The first gear of a small wheel drive sits directly on the motor's shaft. Two drives go into each robot, so 300,000 are needed a year. Heights are from the gear case's floor.
- Knurled steel shaft, 2 mm in diameter, ending at 5.4 mm.
- Meshes with a nylon gear of 40 teeth, module 0.5, 20 degree pressure angle, profile shift −0.25, on a 13 mm centre distance. Its teeth lie between 0.7 and 4.5 mm.
- Reduction 40:12.
- Two screw heads, 5.6 mm across and 2.4 mm high, stand 8.5 mm from the shaft's axis.
- 5,600 rpm; up to 0.0103 N·m when the wheel is held, 0.003 N·m in normal running.
- Greased once, for life, in a closed case. It should run quietly.

The ratio fixes 12 teeth. A profile shift of +0.25 thickens their roots and reduces the undercut that so few teeth would have. It also cancels the mating gear's shift, so the 13 mm centre distance holds.

Acetal runs quietly and wears well against nylon with little grease, and injection moulding gives finished teeth. At the highest torque the tooth force is 10.3 / 3 = 3.4 N. On 3.8 mm of shared face, with a form factor of 0.3, that is 6 MPa.

The gear is 4.7 mm long, from 0.4 to 5.1 mm. It overlaps the mating teeth at both ends and stays wholly on the shaft. Its 1.94 mm bore is pressed onto the 2 mm knurl, with 1.5 mm of plastic left under the teeth. At 7.15 mm across the tips it clears the screw heads by about 2 mm.

The model, in CadQuery:

```python
"""Motor pinion. Its z = 0 lies 0.1 mm above the gear case's floor."""

import math
import cadquery as cq


def polar(radius, angle):
    return (radius * math.cos(math.radians(angle)), radius * math.sin(math.radians(angle)))


PINION_TEETH, SHIFT, STAGES = 12, 0.25, ((0.5, 40), (0.5, 54), (0.6, 50))  # module and wheel's teeth; 62.5 : 1
INNER_LAYER = 5.4


def teeth(plane, module, count, shift):
    """An involute spur outline at 20 degrees; a gap lies on +x."""
    pressure, pitch = math.radians(20), module * count / 2
    base, tip, root = pitch * math.cos(pressure), pitch + module * (0.9 + shift), pitch - module * (1.2 - shift)

    def half_angle(r):
        at = math.acos(min(base / r, 1))
        thick = module * (math.pi / 2 + 2 * shift * math.tan(pressure))
        return math.degrees(thick / (2 * pitch) + math.tan(pressure) - pressure - math.tan(at) + at)

    start, step = max(base, root), 360 / count
    middle = (start + tip) / 2
    foot = half_angle(start)
    outline = plane.moveTo(*polar(root, step / 2 - foot))
    for k in range(count):
        mid = (k + 0.5) * step
        if start > root:
            outline = outline.lineTo(*polar(start, mid - foot))
        outline = (
            outline
            .threePointArc(polar(middle, mid - half_angle(middle)), polar(tip, mid - half_angle(tip)))
            .threePointArc(polar(tip, mid), polar(tip, mid + half_angle(tip)))
            .threePointArc(polar(middle, mid + half_angle(middle)), polar(start, mid + foot))
        )
        if start > root:
            outline = outline.lineTo(*polar(root, mid + foot))
        outline = outline.threePointArc(polar(root, mid + step / 2), polar(root, mid + step - foot))
    return outline.close()


def make_motor_pinion():
    return (
        teeth(cq.Workplane("XY").workplane(offset=0.3), STAGES[0][0], PINION_TEETH, SHIFT)
        .extrude(INNER_LAYER - 0.4 - 0.3)
        .cut(cq.Workplane("XY").circle(1.94 / 2).extrude(INNER_LAYER))
    )


result = make_motor_pinion()
```
